- Keeps a ball nut seated against the shoulder of its bore in a steel carriage.
- Seen on the carriage's end face, from the screw axis, y toward the table: the table is at y 16 and the underside at −20.
- The nut is 28 mm in diameter with a 17 mm bore. Its end lies 5.2 mm inside the end face. A 16 mm screw turns through it.
- A flat cap covers the end face, so nothing may stand out of it.
- Holes to stay clear of: ball return bores, 6.8 mm, at (±20.5, −11); M3 threads at (±24, 0); 3.1 mm holes at (±24, 10).
- The carriage can be pocketed and tapped to suit.
- Push from the nut: up to 1.9 kN, reversing.
- 400 a year, in grease.

There are 5.2 mm between the nut's end and the cap. A 5 mm plate fills that and stays 0.2 mm below the face. S355 is laser-cut to outline, then drilled and countersunk so that the screw heads are sunk too.

The ball return bores decide the shape. Measured to sharp corners, the plate is 43 mm wide near the table, where there is room, and narrows to 24 mm at the underside, so it passes between the bores with metal left for its pocket. With the corners rounded to 4 mm it is 40.4 mm at its widest.

Four M3 screws sit at (±15.5, 8.5) and (±8.5, −15.5), all about 17.7 mm from the axis, just outside the 28 mm nut. Keeping them close keeps the bending small. The upper two are nearer the axis in height and take more: 1,900 × 15.5 / 24 / 2 = 614 N each at peak, or 123 MPa on 5 mm² of thread.

The 18 mm bore clears the turning screw by 1 mm and leaves most of the nut's end face in contact.

The part in OpenSCAD (millimetres):

```openscad
// Nut clamp.

$fn = 96;

CLEARANCE = 3.4;    // M3
COUNTERSINK = 6.8;  // M3
UNDER_Y = -20;
CLAMP_T = 5;
CLAMP_TOP = 13;
CLAMP_WIDTHS = [43, 24];  // top, foot
CLAMP_R = 4;
CLAMP_BORE = 18;
CLAMP_SCREWS = [[15.5, 8.5], [8.5, -15.5]];
SIDES = [1, -1];

eps = 0.01;

module clamp_outline() {
    top = CLAMP_WIDTHS[0] / 2;
    foot = CLAMP_WIDTHS[1] / 2;
    offset(r = CLAMP_R)
        offset(delta = -CLAMP_R)
            polygon([[-foot, UNDER_Y], [foot, UNDER_Y], [top, CLAMP_TOP], [-top, CLAMP_TOP]]);
}

// Through hole with a 90 degree countersink, its head at z = CLAMP_T
module countersunk_hole() {
    sink = (COUNTERSINK - CLEARANCE) / 2;
    translate([0, 0, -eps])
        cylinder(h = CLAMP_T + 2 * eps, d = CLEARANCE);
    translate([0, 0, CLAMP_T - sink])
        cylinder(h = sink + eps, r1 = CLEARANCE / 2, r2 = COUNTERSINK / 2 + eps);
}

module clamp() {
    difference() {
        linear_extrude(CLAMP_T)
            clamp_outline();
        translate([0, 0, -eps])
            cylinder(h = CLAMP_T + 2 * eps, d = CLAMP_BORE);
        for (spot = CLAMP_SCREWS, side = SIDES)
            translate([side * spot[0], spot[1], 0])
                countersunk_hole();
    }
}

clamp();
```
